This piece turns on a robot's base and carries its upper arm. Datum: base axis at the sole; x forward, y left, z up, in mm.

- Turntable below: spigot 103.9, 3 high; eight M5 on 126 at ±36, ±67.5, ±112.5 and ±157.5°; 10 mm pin at x −61, 8 high. Base rim: 188 round.
- Arm joint: along y at x 20, z 160. Gear seat y −62: body 86, flange 107, ten M5 on 96. Journal seat y 62: pilot 68, flange 90, four M4 on 80.
- Arm: 103 wide, end radius 62; 195 wide beyond 70. Folds 140° forward, 80° back.
- Motor: 60 square, 114 long, inward from y −62 at (−6,48); four M5 at ±40, ±16.
- Covers: y ±72, M4 at (−44,10) (44,10) (−60,98) (39,97).
- Harness: base axis to left journal; saddle M3 at (−19,92) (25,92).

Peak torque 157 N m, either axis. Water jets. 300 a year.

The arm needs support on both sides, so this is a fork on a round foot. It is sand cast in A356 round two cores, one for the inside and one between the cheeks, which a mould parted on the middle plane can't draw: the shape is hollow and closed, and 300 a year don't pay for a die.

The cheeks' inner faces are at ±53.5, which leaves 2 mm beside the arm. The fork's floor is 89 high behind, more than 9 mm clear of the arm's round end, and falls towards the front. Below the front of each cheek the outline is hollowed, so the arm's wide part clears it when folded 140° forward.

The motor lies across the room under the fork, and its belt runs outside the right cheek. A shallow tray in each cheek, 10 mm deep from the cover joint to the seats, makes room for gear flange, motor plate and harness.

Gear and journal must share one axis, so both bores are finished in one set-up. Their threads, ten M5 and four M4, run through the cheeks into the open fork and would let water in, so every screw there is set in anaerobic threadlocker of medium strength, which fills the thread and seals it. It goes on clean, oil-free threads, and afresh whenever a screw has been out. The sole is 10 mm thick, enough for M5 threads. Walls are 5 mm, and machined faces are cast with 2 mm of stock.

CAD program (build123d, mm):

```python
"""Shoulder."""

import math
from collections import namedtuple
from functools import cache
from build123d import *

J2_AHEAD, J2_HEIGHT = 20, 345
UPPER_ARM = 260  # J2 to J3
J4_OFFSET = 20  # J3 up to the forearm's axis
SEAM = 185  # floor to the underside of the shoulder
WALL = 5
STOCK = 2  # left on cast faces that are machined
DRAFT = 1.2  # degrees
LEAN = math.tan(math.radians(DRAFT))
ZERO_HOLE = 3  # H7, one on each side of every joint: a two-pin gauge enters both only at the joint's zero
EARTH_BOSS = 14
PITCH = {2: 0.4, 2.5: 0.45, 3: 0.5, 4: 0.7, 5: 0.8, 6: 1, 16: 1.5, 20: 0.75}
REAM_RUN = 0.5
Motor = namedtuple("Motor", "watts frame corner length brake encoder shaft shaft_l key pilot pilot_h pcd screw screws grams")
MOTOR_400 = Motor(400, 60, 5, 114, 32, 22, 14, 27, (5, 22), 50, 3, 70, 5, 4, 1600)  # 1.27 N m, 4.4 peak
PILOT_LEAD = 0.2
Bearing = namedtuple("Bearing", "name d od w")
Unit = namedtuple("Unit", "size ratio torque od flange pcd bolts bolt body reach out_d out_pcd out_bolts out_bolt pitch_d spline pilot cover sunk bearing seal seat end key grams")
B6800 = Bearing("6800", 10, 19, 5)
GEAR_2 = Unit(25, 100, 67, 107, 10, 96, 10, 5, 86, 36, 68, 46, 8, 6, 63.5, 10, 68, 5.8, 4.6, B6800, (10, 17, 3), 11, 8, (3, 10), (900, 460, 140))
Belt = namedtuple("Belt", "pitch width teeth motor gear")  # HTD; teeth of the belt and of its two pulleys
BELT_2 = Belt(5, 9, 66, 20, 20)
Stub = namedtuple("Stub", "bearing bore pilot flange_d flange pcd screw")  # the hollow journal in each far cheek or prong
STUB_2 = Stub(Bearing("6810", 50, 65, 7), 40, 68, 90, 4, 80, 4)
DRUM_R = 94
DRUM_TOP = SEAM - 1
PLATE_400_SLOTS = (16, 40)
TABLE_PILOT = 104
TABLE_PCD = 126
TABLE_TURNS = (36, 67.5, 112.5, 157.5)  # its screws, in degrees to each side of x
STOP_R = 61
STOP_PIN = (10, 30)
HUB = (J2_AHEAD, J2_HEIGHT - SEAM)
SHOULDER_SIDE = [(125, -10, 36), (100, 81, -51), (72, 89, -23), (*HUB, 63), (-73, -30, 40)]  # side outline: circles x, z, radius; hollow if negative
SHOULDER_GIRTH = [(0, 0, DRUM_R, DRUM_R), (30, 0, 96, 97.4), (65, 0, 101, 98.7), (110, 10, 124, 98.6), (160, 20, 175, 97.5), (230, 20, 200, 91)]  # z, centre x, half length, half width
CHEEK_IN, CHEEK_FLOOR, CHEEK_JOINT = 53.5, 62, 72  # from the middle plane
FORK_FLOOR = [(-120, 89), (11, 89), (75, 60.5)]
SHOULDER_SOLE = 10
MOTOR_2_X = -6
CHEEK_SCREWS = [(-44, 10), (44, 10), (-60, 98), (39, 97)]
CHEEK_BOSS = 13
SADDLE_2, SADDLE = (3, 92), (28, 25, 12, 44, 1.52)  # harness saddle: room, height, width, screw pitch, sheet
SHOULDER_TIE = (-25, 26)
SHOULDER_EARTHS, SHOULDER_EARTH_SEAT = [(-34, 116), (30, 52)], 65  # one conductor to a screw
ELBOW_BOSS_R = 49


def belt_span(belt):
    """Distance between the pulleys' axes."""
    length, (r1, r2) = belt.pitch * belt.teeth, [n * belt.pitch / math.tau for n in (belt.motor, belt.gear)]
    span = length / 2
    for _ in range(20):
        a = math.asin((r1 - r2) / span)
        span = (length - r1 * (math.pi + 2 * a) - r2 * (math.pi - 2 * a)) / (2 * math.cos(a))
    return span


def circle(pcd, count, start=0, at=(0, 0)):
    return [(at[0] + pcd / 2 * math.cos(t), at[1] + pcd / 2 * math.sin(t)) for t in (math.radians(start + 360 * k / count) for k in range(count))]


def corners(u, v, at=(0, 0)):
    return [(at[0] + a * u, at[1] + b * v) for a, b in ((-1, -1), (1, -1), (1, 1), (-1, 1))]


MOTOR_2_AT = (MOTOR_2_X, HUB[1] - math.sqrt(belt_span(BELT_2) ** 2 - (HUB[0] - MOTOR_2_X) ** 2))


def outline(circles, inset=0, y=0):
    """A side outline at y: arcs on the circles, anticlockwise, joined by their tangents."""
    ring = [(Vector(x, y, z), r - inset) for x, z, r in circles]
    turns = [math.atan2((b - a).Z, (b - a).X) - math.acos((p - q) / (b - a).length) for (a, p), (b, q) in zip(ring, ring[1:] + ring[:1])]
    on = lambda k, turn: ring[k][0] + Vector(math.cos(turn), 0, math.sin(turn)) * ring[k][1]
    edges = []
    for k, (_, r) in enumerate(ring):
        start, end = turns[k - 1], turns[k]
        sweep = (end - start) % math.tau if r > 0 else -((start - end) % math.tau)
        edges += [Edge.make_three_point_arc(on(k, start), on(k, start + sweep / 2), on(k, end)), Edge.make_line(on(k, end), on((k + 1) % len(ring), end))]
    return Wire(edges)


def slab(circles, half, inset=0):
    """The outline drawn out to both sides of the middle plane, with draft."""
    return Solid.make_loft([outline(circles, inset + abs(y) * LEAN, y) for y in (-half, 0, half)], ruled=True)


def block(x0, x1, y0, y1, z0, z1):
    return Solid.make_box(abs(x1 - x0), abs(y1 - y0), abs(z1 - z0), Plane((min(x0, x1), min(y0, y1), min(z0, z1))))


def rod(start, end, d, end_d=None):
    """A round bar or cone from one point to another."""
    way = Vector(end) - Vector(start)
    at = Plane(start, z_dir=way)
    return Solid.make_cone(d / 2, end_d / 2, way.length, at) if end_d else Solid.make_cylinder(d / 2, way.length, at)


def across(at, y0, y1, d, end_d=None):
    """A round bar along y through the point (x, z)."""
    return rod((at[0], y0, at[1]), (at[0], y1, at[1]), d, end_d)


def prism(points, half):
    """A polygon of (x, z) drawn out to both sides of the middle plane."""
    return Solid.extrude(Face(Wire.make_polygon([(x, -half, z) for x, z in points])), (0, 2 * half, 0))


def girth(inset=0):
    """The shoulder seen from above: round at the seam, flatter towards the cheeks."""
    return Solid.make_loft([Plane.XY.offset(z if z else -STOCK - inset) * Pos(x, 0) * Wire.make_ellipse(a - inset + 0.001, b - inset) for z, x, a, b in SHOULDER_GIRTH])


def shoulder_gap(grow=0):
    return prism([*[(x, z - grow) for x, z in FORK_FLOOR], (120, FORK_FLOOR[-1][1] - grow), (120, 250), (FORK_FLOOR[0][0], 250)], CHEEK_IN + grow)


@cache
def shoulder_skin():
    with BuildPart() as shoulder:
        add(slab(SHOULDER_SIDE, CHEEK_JOINT + STOCK))
        add(girth(), mode=Mode.INTERSECT)
    return shoulder.part


Cut = namedtuple("Cut", "kind name side spots size top floor more")


def spot(side, at, level):
    u, v = at
    return Vector({"X": (level, u, v), "Y": (u, level, v), "Z": (u, v, level)}[side[1]])


def sign(side):
    return 1 if side[0] == "+" else -1


def facing(name, side, window, top, floor):
    return Cut("face", name, side, window, 0, top, floor, None)


def pocket(name, side, window, top, floor, radius):
    return Cut("pocket", name, side, window, radius, top, floor, None)


def bore(name, side, spots, d, top, floor, cored=0):
    return Cut("bore", name, side, spots, d, top, floor, cored)


def seat(name, side, at, d, top, floor, cored=0):
    """A fine-bored seat with a lead-in."""
    return Cut("seat", name, side, [at], d, top, floor, cored)


def lead(cut):
    return {"spigot": 0.8, "pilot": PILOT_LEAD}.get(cut.kind, 0.5)


def reamed(name, side, spots, d, top, floor, through=False):
    return Cut("ream", name, side, spots, d, top, floor, through)


def tapped(name, side, spots, m, top, depth, through=False):
    return Cut("tap", name, side, spots, m, top, top - sign(side) * depth, through)


def tap_drill(m):
    return round(m - PITCH[m], 2)


def drill_shape(side, at, d, top, floor):
    """A blind hole that ends in the drill's point."""
    tip = spot(side, at, floor - sign(side) * 0.3 * d)
    return [rod(spot(side, at, top), spot(side, at, floor), d), Solid.make_cone(d / 2, 0, 0.3 * d, Plane(spot(side, at, floor), z_dir=tip - spot(side, at, floor)))]


def removed(cut):
    """What one cut takes away."""
    side, d, up = cut.side, cut.size, sign(cut.side)
    top = cut.top + up * 0.2
    bar = lambda at, d, a, b, end_d=None: rod(spot(side, at, a), spot(side, at, b), d, end_d)
    if cut.kind in ("face", "pocket"):
        u0, u1, v0, v1 = cut.spots
        wire = Wire.make_polygon([spot(side, at, cut.floor) for at in ((u0, v0), (u1, v0), (u1, v1), (u0, v1))])
        face = Face(wire).fillet_2d(d, Face(wire).vertices()) if d else Face(wire)
        return [Solid.extrude(face, spot(side, (0, 0), top - cut.floor))]
    shapes = []
    for at in cut.spots:
        if cut.kind in ("spigot", "pilot"):
            land = cut.top - up * lead(cut)
            shapes += [bar(at, cut.more, top, cut.floor).cut(bar(at, d, land, cut.floor), bar(at, d, land, top, d - 2 * abs(top - land)))]
        elif cut.kind == "groove":
            shapes += [bar(at, d + cut.more, top, cut.floor).cut(bar(at, d - cut.more, top, cut.floor))]
        elif cut.kind == "seat":
            shapes += [bar(at, d, top, cut.floor), bar(at, d, cut.top - up * 0.5, cut.top, d + 1)]
        elif cut.kind == "mouth":
            shapes += [bar(at, d / 2, cut.top - up * d / 4, top, d + 2 * abs(top - cut.top))]
        elif cut.kind in ("bore", "sink"):
            shapes += [bar(at, d, top, cut.floor)]
        elif cut.more:
            shapes += [bar(at, d, top, cut.floor - up * 0.2)]
        elif cut.kind == "drill":
            shapes += drill_shape(side, at, d, top, cut.floor)
        elif cut.kind == "ream":
            shapes += [bar(at, d, top, cut.floor), *drill_shape(side, at, d - 0.2, cut.floor, cut.floor - up * REAM_RUN)]
        else:
            shapes += [bar(at, d, top, cut.floor), *drill_shape(side, at, tap_drill(d), cut.floor, cut.floor - up * 2 * PITCH[d])]
    return shapes


def machined(blank, cuts):
    with BuildPart() as piece:
        add(blank)
        add([shape for cut in cuts for shape in removed(cut)], mode=Mode.SUBTRACT, clean=False)
    return piece.part


def other_side(cuts):
    """The same cuts on the mirrored piece."""
    flip = {"+Y": "-Y", "-Y": "+Y"}
    return [c._replace(side=flip[c.side], top=-c.top, floor=-c.floor) for c in cuts]


def both_sides(cuts):
    return cuts + other_side(cuts)


def mirrored(shapes):
    return [*shapes, *(s.mirror(Plane.XZ) for s in shapes)]


def window(at, left, right, down, up, y0, y1, radius=4):
    return removed(pocket("", "+Y", (at[0] - left, at[0] + right, at[1] - down, at[1] + up), max(y0, y1) - 0.2, min(y0, y1), radius))[0]


def gear_mount(gear, at, floor, inner):
    """In a near cheek or prong: the seat of a gear's flange."""
    return [bore("flange seat", "-Y", [at], gear.od + 1.5, -floor - 12, -floor, gear.body - 2 * STOCK),
            seat("gear bore", "-Y", at, gear.body, -floor, -inner + 1, gear.body - 2 * STOCK),
            tapped("gear screws", "-Y", circle(gear.pcd, gear.bolts, 180 / gear.bolts, at), gear.bolt, -floor, floor - inner + 1, True)]


def stub_mount(stub, at, floor, inner):
    """In a far cheek or prong: the seat of a stub's flange."""
    return [bore("stub seat", "+Y", [at], stub.flange_d + 2, floor + STOCK + 1, floor, stub.pilot - 2 * STOCK),
            seat("stub bore", "+Y", at, stub.pilot, floor, inner - 1, stub.pilot - 2 * STOCK),
            tapped("stub screws", "+Y", circle(stub.pcd, 4, 45, at), stub.screw, floor, floor - inner + 1, True)]


def saddle_screws(at):
    return [(at[0] + side * SADDLE[3] / 2, at[1]) for side in (-1, 1)]


def saddle_mount(at, floor, d):
    return [bore("saddle seats", "+Y", saddle_screws(at), d, floor + 12, floor), tapped("saddle screws", "+Y", saddle_screws(at), 3, floor, 5.5)]


def earth_mount(spots, floor, boss=EARTH_BOSS):
    return [bore("earth seats", "+Y", spots, boss + 2, floor + STOCK, floor), tapped("earth screws", "+Y", spots, 4, floor, 7.8)]


def zero_hole(side, at, top):
    return reamed("zero hole", side, [at], ZERO_HOLE, top, top - sign(side) * 5)


ZERO_HOLES = {"Base": [zero_hole("+X", (0, DRUM_TOP - 5), DRUM_R + 1)],
              "Shoulder": [zero_hole("+X", (0, 5), DRUM_R + 1.5), zero_hole("+X", (58, HUB[1]), HUB[0] + 62)],
              "Upper arm": [zero_hole("+X", (46, 0), 61.5), zero_hole("+Z", (0, 55), UPPER_ARM + 52)],
              "Elbow": [zero_hole("+Z", (0, 41), ELBOW_BOSS_R + 0.5), zero_hole("+Y", (100.5, J4_OFFSET), 48.5)],
              "Forearm": [zero_hole("+Y", (-131.5, 0), 54), zero_hole("-Z", (0, 40.5), -41)],
              "Wrist": [zero_hole("-Z", (0, 31), -38.5)]}
TABLE_SCREWS = [circle(TABLE_PCD, 1, side * turn)[0] for side in (-1, 1) for turn in TABLE_TURNS]
PLATE_2_SCREWS = corners(*PLATE_400_SLOTS[::-1], MOTOR_2_AT)


@cache
def shoulder_core():
    half = MOTOR_400.frame / 2 + 1.5
    with BuildPart() as room:  # under the fork: holds the J2 motor
        add(slab(SHOULDER_SIDE, CHEEK_IN + 1.5, WALL))
        add(block(-120, 120, -70, 70, SHOULDER_SOLE, 100), mode=Mode.INTERSECT)
        add(shoulder_gap(WALL), mode=Mode.SUBTRACT)
    with BuildPart() as tray:  # behind each cover
        add(Solid.make_loft([outline(SHOULDER_SIDE, WALL + 2, y) for y in (CHEEK_FLOOR + STOCK, CHEEK_JOINT + 8)]))
        add(block(-120, 120, 0, 100, WALL, 300), mode=Mode.INTERSECT)
        add([across(at, CHEEK_FLOOR, CHEEK_JOINT + 10, CHEEK_BOSS) for at in CHEEK_SCREWS], mode=Mode.SUBTRACT)
    with BuildPart() as core:
        add([room.part, *mirrored([tray.part])])
        add(girth(WALL), mode=Mode.INTERSECT)
        add([across(at, CHEEK_FLOOR, SHOULDER_EARTH_SEAT + STOCK, EARTH_BOSS) for at in SHOULDER_EARTHS], mode=Mode.SUBTRACT)
        add(window(MOTOR_2_AT, half, half, half, half, -CHEEK_JOINT, -CHEEK_IN + 4, 6))
        add(window(MOTOR_2_AT, half + 22, 8 - half, 17, 17, CHEEK_IN - 4, CHEEK_FLOOR + STOCK + 1))  # way to the motor's plugs
        add(window((0, WALL + 0.5), 19, 19, 0, 66, 30, CHEEK_JOINT))  # harness way
        add(rod((0, 0, -6), (0, 0, SHOULDER_SOLE + 1), TABLE_PILOT - 2 * STOCK))
        add(across(HUB, -CHEEK_JOINT, -CHEEK_IN + 1, GEAR_2.body - 2 * STOCK))
        add(across(HUB, CHEEK_IN - 1, CHEEK_JOINT, STUB_2.pilot - 2 * STOCK))
    return core.part


@cache
def shoulder_casting():
    return shoulder_skin() - shoulder_gap() - shoulder_core()


SHOULDER_CUTS = [
    facing("sole", "-Z", (-98, 98, -80, 80), -STOCK, 0),
    seat("turntable pilot", "-Z", (0, 0), TABLE_PILOT, 0, 4, TABLE_PILOT - 2 * STOCK),
    tapped("turntable screws, under the cheeks", "-Z", [at for at in TABLE_SCREWS if abs(at[1]) > CHEEK_IN], 5, 0, SHOULDER_SOLE + 0.5),
    tapped("turntable screws", "-Z", [at for at in TABLE_SCREWS if abs(at[1]) < CHEEK_IN], 5, 0, SHOULDER_SOLE + 0.5, True),
    reamed("stop pin", "-Z", [(-STOP_R, 0)], STOP_PIN[0], 0, SHOULDER_SOLE, True),
    *both_sides([facing("cover joint", "+Y", (-85, 90, -5, 228), CHEEK_JOINT + STOCK, CHEEK_JOINT), tapped("cover screws", "+Y", CHEEK_SCREWS, 4, CHEEK_JOINT, 8)]),
    # the gear's and the stub's threads open into the fork: their screws are set in anaerobic locker, which seals them against water
    *gear_mount(GEAR_2, HUB, CHEEK_FLOOR, CHEEK_IN),
    pocket("motor plate seat", "-Y", (MOTOR_2_AT[0] - 47, MOTOR_2_AT[0] + 47, MOTOR_2_AT[1] - 33, MOTOR_2_AT[1] + 33), -CHEEK_JOINT, -CHEEK_FLOOR, 5),
    tapped("motor plate screws", "-Y", PLATE_2_SCREWS, 5, -CHEEK_FLOOR, 8, True),
    *stub_mount(STUB_2, HUB, CHEEK_FLOOR, CHEEK_IN), *saddle_mount(SADDLE_2, CHEEK_FLOOR, 20), *earth_mount(SHOULDER_EARTHS, SHOULDER_EARTH_SEAT),
    tapped("tie mount", "+Y", [SHOULDER_TIE], 4, CHEEK_FLOOR + STOCK, CHEEK_FLOOR + STOCK - CHEEK_IN, True)]


@cache
def make_shoulder():
    return machined(shoulder_casting(), SHOULDER_CUTS + ZERO_HOLES["Shoulder"])


result = make_shoulder()
```
